This piece joins a robot arm's last joint to its tool flange and houses a circuit board. Heights count from the joint's output face. The output is Ø42, with six M3 threads on Ø32 (0°, 60° and so on) and a radial slot for a Ø3 dowel at 90°; a fixed housing lies 3 mm below, and round it a fixed band, Ø71.3 to Ø75, ends 2.5 mm below. At 24.5 mm sits the Ø75 flange: a Ø61.96 pilot 1.5 deep, six M2.5 screws on Ø69 from 0°, and a slot for a Ø3 dowel at 30°. Inside go a Ø60 board on three M2.5 pillars at radius 25.5 (90°, 210°, 330°), a cable bush for a Ø16 hole on the axis, and an M12 × 1 panel socket (hexagon 14 across flats, thread 6 long) pointing out at 90°, height 15.5. The joint twists it with up to 36 N m; the load bends it with 9 N m. Yearly need: 1,000.

The piece is a cup: a floor on the joint and a barrel up to the flange. Nearly all of it is round, so I turn it from 6061-T6, with barrel and bore in one chucking. The recess for the joint is at the other end; I turn it with the barrel held in soft jaws bored to size, to keep the flange in line with the joint. Then I drill, mill and anodise.

A Ø62 bore leaves 1 mm round the board. With the outside at 75, the wall is 6.5 mm, enough for the M2.5 threads and the socket's thread. The floor is 5 mm thick. At 36 N m each of its six M3 screws sees 36 / 0.016 / 6 = 375 N.

A recess 2 mm deep centres the head on the output and still clears the fixed housing by 1 mm and the band by 0.5 mm. Both dowels are pressed into the head; their slots lie in the neighbours, so pilot and dowel don't fight. Outside the recess the floor is 7 mm thick, and there the pillars are threaded in. A shallow oval recess is milled into the outside at 155°.

The socket's hexagon needs a flat to sit on: 7 mm from its middle the round barrel has fallen away by 0.7 mm, and at the hexagon's corners by 0.9 mm. So I mill a spot face there, Ø16.5 and 1 mm deep; that leaves 5.5 mm of wall for the socket's thread, and 0.5 mm between the socket's end and the board.

CAD program (OpenSCAD, mm):

```openscad
// Tool head. The joint's output face, from which the heights count, is at z = 11; +z points to the tool flange.

$fn = 96;

FLANGE_L = 97;
SLIP = 0.04;
LEAD_IN = 0.5;
EDGE = 0.3;
PITCH = [[2.5, 0.45], [12, 1]];  // thread size and pitch
CLEAR = 3.4;
NECK_L = 12;
OUTPUT_Z = 11;
OUTPUT_PILOT = 2;
HUB_Z = OUTPUT_Z - OUTPUT_PILOT;
SCREWS_A_RING = 6;
NOSE_D = 16;
PILLAR_R = 25.5;
PILLAR_TURNS = [90, 210, 330];

SKIN = 75;
COLLAR = 6;
OUTPUT_D = 42;
OUTPUT_PCD = 32;
WRIST_FOOT = -33.5;

TOOL_FACE_Z = FLANGE_L + WRIST_FOOT - COLLAR - NECK_L;
TOOL_FLANGE_T = 10;
HEAD_BORE = 62;
HEAD_PCD = 69;
HEAD_END = TOOL_FACE_Z - TOOL_FLANGE_T;
TOOL_SOCKET_Z = 26.5;
SOCKET_SEAT = [16.5, 1];  // diameter and depth of the spot face under the socket's hexagon
HEAD_FLOOR = 5;
HEAD_OVAL = [15, 5];
HEAD_OVAL_DEEP = 1.5;
HEAD_OVAL_TURN = 155;
HEAD_DOWEL_TURN = 30;

eps = 0.5;

function ring_turns(count = SCREWS_A_RING, first = 0) = [for (k = [0 : count - 1]) first + 360 * k / count];

module polar(r, angle, z = 0) {
    rotate([0, 0, angle]) translate([r, 0, z]) children();
}

// A drilled hole along +z; depth is to the drill's shoulder.
module hole(d, depth) {
    rotate_extrude()
        polygon([[0, -eps], [d / 2, -eps], [d / 2, depth], [0, depth + 0.3 * d]]);
}

module tapped(size, depth) {
    pitch = lookup(size, PITCH);
    hole(size - pitch, depth + 2 * pitch);
    translate([0, 0, -eps]) cylinder(d = size, h = depth + eps);
}

// Screws and dowel of whatever sits on a reducer's output.
// The dowel stands at 90 degrees, between two of the screws.
module output_holes(web) {
    for (a = ring_turns(first = 90 + 180 / SCREWS_A_RING))
        polar(OUTPUT_PCD / 2, a, OUTPUT_Z) hole(CLEAR, web + 1);
    polar(OUTPUT_PCD / 2, 90, OUTPUT_Z) hole(3, web + 2);
}

module tool_head_profile() {
    pilot = (OUTPUT_D + SLIP) / 2;
    skin = SKIN / 2;
    bore = HEAD_BORE / 2;
    nose = NOSE_D / 2;
    floor_z = OUTPUT_Z + HEAD_FLOOR;
    polygon([
        [pilot, HUB_Z + EDGE], [pilot + EDGE, HUB_Z],
        [skin - EDGE, HUB_Z], [skin, HUB_Z + EDGE],
        [skin, HEAD_END - EDGE], [skin - EDGE, HEAD_END],
        [bore + LEAD_IN, HEAD_END], [bore, HEAD_END - LEAD_IN],
        [bore, floor_z],
        [nose + LEAD_IN, floor_z], [nose, floor_z - LEAD_IN],
        [nose, OUTPUT_Z],
        [pilot, OUTPUT_Z]
    ]);
}

module tool_head_holes() {
    output_holes(HEAD_FLOOR);

    // rim
    for (a = ring_turns())
        polar(HEAD_PCD / 2, a, HEAD_END) rotate([180, 0, 0]) tapped(2.5, 7);

    // pillars
    for (a = PILLAR_TURNS)
        polar(PILLAR_R, a, HUB_Z) tapped(2.5, 8);

    // dowel
    polar(HEAD_PCD / 2, HEAD_DOWEL_TURN, HEAD_END) rotate([180, 0, 0]) hole(3, 5.2);

    // tool socket
    translate([0, SKIN / 2, TOOL_SOCKET_Z]) rotate([90, 0, 0]) {
        tapped(12, 10);
        translate([0, 0, -eps]) cylinder(d = SOCKET_SEAT[0], h = SOCKET_SEAT[1] + eps);
    }
}

module head_oval() {
    polar(SKIN / 2 - HEAD_OVAL_DEEP, HEAD_OVAL_TURN, TOOL_SOCKET_Z)
        rotate([90, 0, 90])
            linear_extrude(HEAD_OVAL_DEEP + eps)
                hull()
                    for (side = [-1, 1])
                        translate([side * (HEAD_OVAL[0] - HEAD_OVAL[1]) / 2, 0]) circle(d = HEAD_OVAL[1]);
}

difference() {
    rotate_extrude($fn = 192) tool_head_profile();
    head_oval();
    tool_head_holes();
}
```
